A pneumatic arm turns with an upright steel tube, 159 mm in diameter. Its air filter needs a mount beside that tube. The tube's axis is the datum.

- The filter's bracket is 6 mm thick, with a flat back that stands upright, 79.5 mm from the axis, and faces away from it.
- It is held by two M4 x 10 screws on one level, 95 and 121 mm to the left of the axis. They are driven from the bracket's side.
- The filter weighs 0.6 kg. A hand on its shut-off may push with 100 N, 128 mm left of the axis.
- Room: 150 mm to the left of the axis and 60 mm to the right, 120 mm above the screws and 300 mm below.
- The mount stays on the tube for good, indoors.
- 80 a year.

The bracket's plane, 79.5 mm from the axis, just touches the tube. A flat plate can therefore lie against the tube and be welded along the line of contact, with no standoff or fold.

It is laser-cut from 4 mm S235, tapped in a jig and painted. Four millimetres is what an M4 x 10 screw has left after the 6 mm bracket, and it gives almost six turns of thread.

The plate is 172 mm wide. It reaches 132 mm to the left, past both screws, and 40 mm to the right, so the weld can be laid from both sides of the contact line.

It is 365 mm high, which gives a long weld. The 100 N push bends it with 12.8 N m. If only 100 mm of that height works, the stress is 12,800 / 267 = 48 MPa. The corners have a 4 mm radius.

The part in build123d (millimetres):

```python
"""Filter panel, drawn lying down.

x = 0 is in line with the tube's axis, and -x is the brief's left. y points up from the plate's mid-height, 84 below the screws.
The face at z = 4 lies against the tube and the filter's bracket.
"""

from build123d import *

CABINET_H = 365
CABINET_Z = 1286
PANEL_X, PANEL_T = (-132, 40), 4
FILTER_AT, FILTER_EARS = (-128, 1290), (20, 80)
EARS = {"valve": 84, "regulator": 60, "booster": 84, "manifold": 100, "filter": 26}


def ears(kind, x=0, y=0):
    return [(x - EARS[kind] / 2, y), (x + EARS[kind] / 2, y)]


FILTER_SCREWS = ears("filter", FILTER_AT[0] + FILTER_EARS[0], FILTER_AT[1] + FILTER_EARS[1] - CABINET_Z)

with BuildPart() as panel:
    with BuildSketch():
        with Locations((sum(PANEL_X) / 2, 0)):
            RectangleRounded(PANEL_X[1] - PANEL_X[0], CABINET_H, 4)
    extrude(amount=PANEL_T)
    with Locations(FILTER_SCREWS):
        Hole(4 / 2)  # M4

result = panel.part
```
